When a toy robot's water tank is fitted, each of its two sensing pins must find an electrical contact without a plug. This part is that contact. Take the centre of its clamping screw as datum: the screw is 2.3 mm with a 4.4 mm head, and it clamps the part on a flat plastic face. A stop rib on that face runs 2.6 mm to one side. The pin, 2 mm across, arrives 14 mm above the screw, parallel to it and from the face's side, and ends 0.6 mm past the face. One thin wire must be attached below the screw. The current is a small sensing pulse; the air may be damp. The tank comes off only for repair. Two go in each robot, so 120,000 a year.

The contact has to be a spring, a terminal and a clamped strip at once, and a flat blank can be all three. I stamp it from spring-hard phosphor bronze, 0.3 mm thick and 5 mm wide, with no bends. It is tin plated for soldering and against damp air.

The strip bends from the edge of the screw's head, so its free length is 14 − 2.2 = 11.8 mm. Pushed 0.6 mm, it presses with 3 × 110,000 × 0.01125 × 0.6 / 11.8³ = 1.4 N, enough for a tinned contact. The stress at the head is 1.4 × 11.8 / 0.075 = 220 MPa, well within spring-hard bronze.

It runs 2.5 mm past the pin's centre, so the pin can't miss it. A 2.6 mm hole takes the screw. Below it a 1.2 mm hole, 7 mm from the screw, holds the wire for soldering. The straight edge lies along the stop rib.

The model, in CadQuery:

```python
"""Probe contact. A leaf under its clamping screw, with a solder tag; the probe comes against it as the tank goes on"""

import cadquery as cq

CLEAR = 2.6
MOUNT_SCREW_X = 18
PROBES = [(way * MOUNT_SCREW_X, 140) for way in (1, -1)]  # the sensing pins: x, and height above the floor
CONTACT = 0.3
CONTACT_WIDTH = 5
CONTACT_TAG = 7
ROTOR_Z = 126  # height of the clamping screws above the floor

CONTACT_BOTTOM = -CONTACT_TAG - 2
CONTACT_TOP = PROBES[0][1] - ROTOR_Z + 2.5
CONTACT_HOLES = [(0, CLEAR), (-CONTACT_TAG, 1.2)]  # y, diameter

contact = (
    cq.Workplane("XY")
    .center(0, (CONTACT_BOTTOM + CONTACT_TOP) / 2)
    .rect(CONTACT_WIDTH, CONTACT_TOP - CONTACT_BOTTOM)
    .extrude(CONTACT)
    .edges("|Z")
    .fillet(1)
)
for y, d in CONTACT_HOLES:
    contact = contact.cut(cq.Workplane("XY").center(0, y).circle(d / 2).extrude(CONTACT))

result = contact
```
